The floor of the robot's trunk hangs the whole lower body from the trunk and carries the battery. Its datum is the centre of the waist drive's back face, with X forward, Y left and Z up.

The drive has six M4 threads on a 77.5 mm circle, one of them straight to the left, and a central spigot 6 mm high and 17.45 mm across at its root. It twists with up to 54 N m, and lifting the robot may pull 600 N through the joint.

The battery is 144.0 mm wide and slides in from behind with its underside at Z 10; nothing may stand in its way. Side plates stand at Y ±93, with M4 screws at X -44, -12 and 20, Z 6. A bulkhead stands at X 46, with M3 screws at Y ±30, Z 5. Below, a power converter and a speaker hang at Y ±67 from Z 0, each by M3 screws at X -42 and 26.

200 a year. It is hidden inside the covers.

Screws enter this plate from above, from below and through three edges, so it needs real thickness at its rim but not in its middle. I mill it from 12 mm 6061 and leave it bare, since nobody sees it.

A bed 144.6 mm wide and 2 mm deep takes the battery at Z 10, with 0.3 mm each side, and the remaining edges guide it as it slides in.

The waist screws come down from inside. Their heads sit in counterbores at Z 6.5, so a 2.2 mm button head ends 1.3 mm under the battery. At 54 N m each screw carries 54 / (6 × 0.03875) = 232 N sideways, which the clamped faces hold. A 17.5 mm bore locates the plate on the drive's spigot.

Between the threads I remove weight: a round pocket leaves 6 mm over the drive, and two side pockets leave 5 mm, enough for the threads of the converter and speaker. The edge threads for the side plates are 9.5 mm deep.

The part in OpenSCAD (millimetres):

```openscad
/*
Trunk floor. Z is the height above the ground, so the brief's datum lies at Z 680; X and Y are the brief's.
*/

$fn = 96;
eps = 0.01;

WAIST_Z = 622;  // output face
SHOULDER_Y = 101;
// [thread, core, pitch]
M3 = [3, 2.5, 0.5];
M4 = [4, 3.3, 0.7];
CLEAR_M4 = 4.5;
SEAT_M4 = 8.2;  // counterbores
LEAD_IN = 0.3;
SMALL_SHOULDER = 8;
MEDIUM_LENGTH = 58;
MEDIUM_CIRCLE = 77.5;
BACK_PILOT = 15 + 2.5;
PANEL_BACK = -62;
PANEL_FRONT = 34;
DECK_FRONT = 46;
DECK_HALF = SHOULDER_Y - SMALL_SHOULDER;
DECK_CORNER = 12;
FLOOR_Z = WAIST_Z + MEDIUM_LENGTH;
FLOOR_THICK = 12;
BATTERY_HALF = 72;
BATTERY_LOW = 690;
BULKHEAD_SCREWS = 30;
MODULE_X = -8;
MODULE_Y = 67;
MODULE_LENGTH = 60;

top = FLOOR_Z + FLOOR_THICK;

// Down from the origin.
module hole(d, depth) {
    translate([0, 0, -depth]) cylinder(d = d, h = depth + eps);
}

module tapped(m, depth) {
    hole(m[0], depth);
    hole(m[1], depth + 2 * m[2]);
}

// A bore with its lead-in.
module seat(d, depth) {
    hole(d, depth);
    translate([0, 0, -LEAD_IN])
        cylinder(r1 = d / 2, r2 = d / 2 + LEAD_IN + eps, h = LEAD_IN + eps);
}

module mount_screws() {
    for (a = [30:60:330])
        rotate([0, 0, a]) translate([MEDIUM_CIRCLE / 2, 0, 0]) children();
}

// Pilot bore and screw holes of a plate that takes an actuator by its back.
module back_seat(thick) {
    seat(BACK_PILOT, thick + eps);
    mount_screws() hole(CLEAR_M4, thick + eps);
}

// A rectangle by its sides, with round corners.
module slab(x0, x1, y0, y1, r) {
    translate([x0 + r, y0 + r])
        offset(r = r) square([x1 - x0 - 2 * r, y1 - y0 - 2 * r]);
}

module deck_outline() {
    polygon([
        [PANEL_BACK, -DECK_HALF],
        [PANEL_FRONT, -DECK_HALF],
        [DECK_FRONT, DECK_CORNER - DECK_HALF],
        [DECK_FRONT, DECK_HALF - DECK_CORNER],
        [PANEL_FRONT, DECK_HALF],
        [PANEL_BACK, DECK_HALF]
    ]);
}

module both_sides() {
    children();
    mirror([0, 1, 0]) children();
}

module floor_screws() {
    both_sides()
        for (x = [-44, -12, 20])
            translate([x, DECK_HALF, FLOOR_Z + FLOOR_THICK / 2])
                rotate([-90, 0, 0]) children();
}

module bulkhead_screws(z) {
    for (k = [1, -1])
        translate([DECK_FRONT, k * BULKHEAD_SCREWS, z])
            rotate([0, 90, 0]) children();
}

module module_threads(depth) {
    for (side = [1, -1], k = [1, -1])
        translate([MODULE_X + k * (MODULE_LENGTH / 2 + 4), side * MODULE_Y, FLOOR_Z])
            rotate([180, 0, 0]) hole(3, depth);
}

difference() {
    translate([0, 0, FLOOR_Z]) linear_extrude(FLOOR_THICK) deck_outline();

    // battery
    translate([PANEL_BACK - 1, -BATTERY_HALF - 0.3, BATTERY_LOW])
        cube([DECK_FRONT - PANEL_BACK + 2, 2 * (BATTERY_HALF + 0.3), top - BATTERY_LOW + 1]);

    // pockets for the converter and the speaker
    both_sides()
        translate([0, 0, FLOOR_Z + 5]) linear_extrude(FLOOR_THICK)
            slab(PANEL_BACK + 6, DECK_FRONT - 8, 48, 78, 8);

    // waist actuator
    translate([0, 0, top]) hole(62, FLOOR_THICK - 6);
    translate([0, 0, FLOOR_Z]) rotate([180, 0, 0]) back_seat(FLOOR_THICK);
    translate([0, 0, FLOOR_Z + 6.5 + FLOOR_THICK])
        mount_screws() hole(SEAT_M4, FLOOR_THICK);

    floor_screws() tapped(M4, 9.5);
    bulkhead_screws(FLOOR_Z + 5) tapped(M3, 6.5);
    module_threads(5 + eps);
}
```
